Insulating floor for a 400 V switch box on an earthed aluminium deck; five a year. Datum: its centre, x forward. Room: 97 mm backward, 215 mm to each side. Under the floor's middle the deck has an opening, 154 mm along x and 310 mm along y.

Row R is y = ±162, ±134, ±106, ±78 and 50.

M4 screws, most of them live, enter 8 mm from above:
- x -77: y -148, -92, 64, 148
- x 19: row R
- (-46, -34), (26, -34), (3, 15), (48, -58), (48, -10), (75, -58), (75, -10)

M8 tips stand up to 2 mm below the copper bars that lie on the floor:
- x -77: row R and y -51, -17, 15
- x 3: row R

Insulating posts with 12 mm M6 studs: (50, ±148). Earthed M5 deck screws enter 7 mm from below: (-37, ±168), (70, ±168).

At the edges, 7.5 mm below the top, a cover takes M5 screws at x -60 and 45 on both sides, and a front wall M4 at y 0 and ±140.

Live screws from above and earthed screws from below must never meet, so the thickness follows from two blind threads. The M4 holes are drilled 12.1 mm deep and the M5 holes from below 10.4 mm. At 15 mm thick, 2.9 mm of insulation stays under the first and 4.6 mm over the second.

Phenolic laminate insulates, is stiff and takes threads. At five a year it is simply milled from plate, then drilled and tapped in a jig. The outline is 184 x 354 mm with 5 mm corners, which holds the whole pattern and keeps within the deck.

Twenty-one pockets, 10 mm wide and 6 mm deep, give the M8 tips room, so the bars lie flat. The two M6 holes go right through, but the posts' 12 mm studs end 3 mm short of the underside, and stand over the deck's opening. The edge threads are at half the thickness, 14 mm deep, with material evenly above and below.

The part in CadQuery (millimetres):

```python
"""Power base. The origin is the centre of its underside, with z up."""

import cadquery as cq

PITCH = {3: 0.5, 4: 0.7, 5: 0.8, 6: 1, 8: 1.25, 10: 1.5, 12: 1.75}
POWER_SIZE = (184, 354, 135)
COVER_SCREW_X = (-60, 45)
COVER_T = 3
COVER_R = 8
POWER_BASE_T, BASE_THREAD, EDGE_THREAD, BASE_FIXING_X, BASE_FIXING_Y = 15, 10, 14, (-37, 70), 168
WALL_SCREW_Y = (-140, 0, 140)
BAR_X = -77
FUSE_PITCH = 28
FUSE_REACH = 40
LAST_FUSE_Y = 162
PAD_FIXING = 16
CONTACTOR_AT = (-10, -34)
CONTACTOR_TAG_Y = 17
CONTACTOR_FOOT_X = 36
AUX_FUSE_AT = (-34, 15)
AUX_FUSE_FOOT_X = 37
RESISTOR_X = 48
RELAY_X = 75
UNIT_FOOT_Y = 24
RETURN_X = 50


def sink(part, plane, points, d, depth):
    """A hole down from each point on the plane."""
    return part.copyWorkplane(cq.Workplane(plane)).pushPoints(points).hole(d, depth)


def tapped(part, plane, points, d, depth):
    """A blind thread, drilled three pitches deeper."""
    part = sink(part, plane, points, d, depth)
    return sink(part, plane, points, d - PITCH[d], depth + 3 * PITCH[d])


BASE_FIXINGS = [(x, side * BASE_FIXING_Y) for x in BASE_FIXING_X for side in (-1, 1)]
BRANCH_Y = [FUSE_PITCH * i - LAST_FUSE_Y for i in range(4)]
PACK_Y = [LAST_FUSE_Y - FUSE_PITCH * i for i in reversed(range(5))]
FUSE_Y = BRANCH_Y + PACK_Y
PAD_X = BAR_X + 2 * FUSE_REACH
FUSE_BAR_STUDS = [(BAR_X, y) for y in (CONTACTOR_AT[1] - CONTACTOR_TAG_Y, *BRANCH_Y)]
PACK_BAR_STUDS = [(BAR_X, y) for y in (CONTACTOR_AT[1] + CONTACTOR_TAG_Y, AUX_FUSE_AT[1], *PACK_Y)]
FUSE_BAR_HOLES, PACK_BAR_HOLES = (
    [(BAR_X, row[0] + FUSE_PITCH / 2), (BAR_X, row[-1] - FUSE_PITCH / 2)] for row in (BRANCH_Y, PACK_Y)
)
FUSE_PAD_STUDS, FUSE_PAD_HOLE = [(PAD_X, y) for y in FUSE_Y], (PAD_FIXING, 0)
RESISTOR_AT, RELAY_AT = (RESISTOR_X, CONTACTOR_AT[1]), (RELAY_X, CONTACTOR_AT[1])
CONTACTOR_FEET = [(-CONTACTOR_FOOT_X, 0), (CONTACTOR_FOOT_X, 0)]
AUX_FUSE_FEET = [(AUX_FUSE_FOOT_X, 0)]
UNIT_FEET = [(0, -UNIT_FOOT_Y), (0, UNIT_FOOT_Y)]
FOOTED = [
    (CONTACTOR_AT, CONTACTOR_FEET),
    (AUX_FUSE_AT, AUX_FUSE_FEET),
    (RESISTOR_AT, UNIT_FEET),
    (RELAY_AT, UNIT_FEET),
    *((at, [FUSE_PAD_HOLE]) for at in FUSE_PAD_STUDS),
]
BASE_THREADS = FUSE_BAR_HOLES + PACK_BAR_HOLES + [
    (x + foot_x, y + foot_y) for (x, y), feet in FOOTED for foot_x, foot_y in feet
]
BASE_STUD_HOLES = FUSE_BAR_STUDS + PACK_BAR_STUDS + FUSE_PAD_STUDS
RETURN_POSTS = [(RETURN_X, side * (LAST_FUSE_Y - FUSE_PITCH / 2)) for side in (-1, 1)]
POWER_BASE_SIZE, WALL_X = (*POWER_SIZE[:2], POWER_BASE_T), POWER_SIZE[0] / 2
COVER_THREADS = [(x, 0) for x in COVER_SCREW_X]
WALL_THREADS = [(y, 0) for y in WALL_SCREW_Y]
STUD_POCKET = (10, 6)

TOP = cq.Plane((0, 0, POWER_BASE_T), (1, 0, 0), (0, 0, 1))
UNDERSIDE = cq.Plane((0, 0, 0), (1, 0, 0), (0, 0, -1))
WALL_EDGE = cq.Plane((WALL_X, 0, POWER_BASE_T / 2), (0, 1, 0), (1, 0, 0))

base = (
    cq.Workplane("XY")
    .box(*POWER_BASE_SIZE, centered=(True, True, False))
    .edges("|Z")
    .fillet(COVER_R - COVER_T)
)
base = sink(base, TOP, RETURN_POSTS, 6, POWER_BASE_T)
base = tapped(base, TOP, BASE_THREADS, 4, BASE_THREAD)  # blind, as the bars' screws are live
base = sink(base, TOP, BASE_STUD_HOLES, *STUD_POCKET)
base = tapped(base, UNDERSIDE, BASE_FIXINGS, 5, BASE_THREAD - 2)  # blind too, so that no earthed metal reaches the top
for side in (-1, 1):
    cover_edge = cq.Plane((0, side * POWER_SIZE[1] / 2, POWER_BASE_T / 2), (1, 0, 0), (0, side, 0))
    base = tapped(base, cover_edge, COVER_THREADS, 5, EDGE_THREAD)
base = tapped(base, WALL_EDGE, WALL_THREADS, 4, EDGE_THREAD)

result = base
```
